People fill a cleaning robot's water tank through a round neck under a hatch, and a loose lid keeps dirt and slopping water in their places. The neck has a 132 mm bore and a flat top rim, and stands inside a pipe of 152 mm bore. A strainer basket hangs 55 mm below the rim, and the shut hatch is 57 mm above it. A pump draws up to 1 l/min from the tank, so air must get in past the lid. A wet or gloved hand lifts it out straight up. It meets only detergent, its own weight and an occasional drop on the floor; 150 are wanted a year.

Air has to pass, so the lid needs no gasket: it just lies on the rim. The disc is 148 mm across and 3 mm thick, which covers the bore and most of the rim, and leaves 2 mm to the pipe around it.

A skirt of 130 mm diameter reaches 14 mm into the bore. It centres the lid with 1 mm of play all round and turns back slopping water. Air seeps in between disc and rim; that 1 l/min gets through is to be tested. It stays well above the basket.

For the hand there is an upright grip, 90 mm long and 18 mm high, so the lid stands 21 mm over the rim and clears the hatch.

I mould it in polypropylene, which is tough when dropped and resists detergent. Disc, skirt and grip all draw along one axis, so a plain two-part tool without slides is enough, which matters at 150 a year. The skirt thins from 2.2 to 1.4 mm and the grip has 1° of draft.

The part in FreeCAD (millimetres):

```python
"""Tank lid."""

import math

import FreeCAD as App
import Part
from FreeCAD import Vector

WALL = 3
DRAFT = 1
NECK_BORE = 132
LID_D = 148
LID_SKIRT = 14


def rounded_box(size, radius, z):
    """A closed wire around a centred rectangle with rounded corners, at height z."""
    x, y = size[0] / 2 - radius, size[1] / 2 - radius
    arcs = [
        Part.makeCircle(radius, Vector(i * x, j * y, z), Vector(0, 0, 1), start, start + 90)
        for i, j, start in ((1, 1, 0), (-1, 1, 90), (-1, -1, 180), (1, -1, 270))
    ]
    edges = []
    for a, b in zip(arcs, arcs[1:] + arcs[:1]):
        edges += [a, Part.makeLine(a.valueAt(a.LastParameter), b.valueAt(b.FirstParameter))]
    return Part.Wire(edges)


r, edge = NECK_BORE / 2 - 1, LID_D / 2
corners = [(0, 0), (r - 2.2, 0), (r - 1.9, -LID_SKIRT), (r - 0.5, -LID_SKIRT), (r, 0), (edge, 0), (edge - 0.06, WALL), (0, WALL)]
profile = Part.Face(Part.makePolygon([Vector(u, 0, v) for u, v in corners + corners[:1]]))
lid = profile.revolve(Vector(0, 0, 0), Vector(0, 0, 1), 360)
rim = [e for e in lid.Edges if isinstance(e.Curve, Part.Circle) and e.BoundBox.ZMin > WALL - 0.01]
lid = lid.makeFillet(1, rim)

inset = 18 * math.tan(math.radians(DRAFT))
grip = Part.makeLoft(
    [
        rounded_box((90, 2.6), 1, WALL),
        rounded_box((90 - 2 * inset, 2.6 - 2 * inset), 1 - inset, WALL + 18),
    ],
    True,
    True,
)

result = lid.fuse(grip).removeSplitter()
Part.show(result)
```
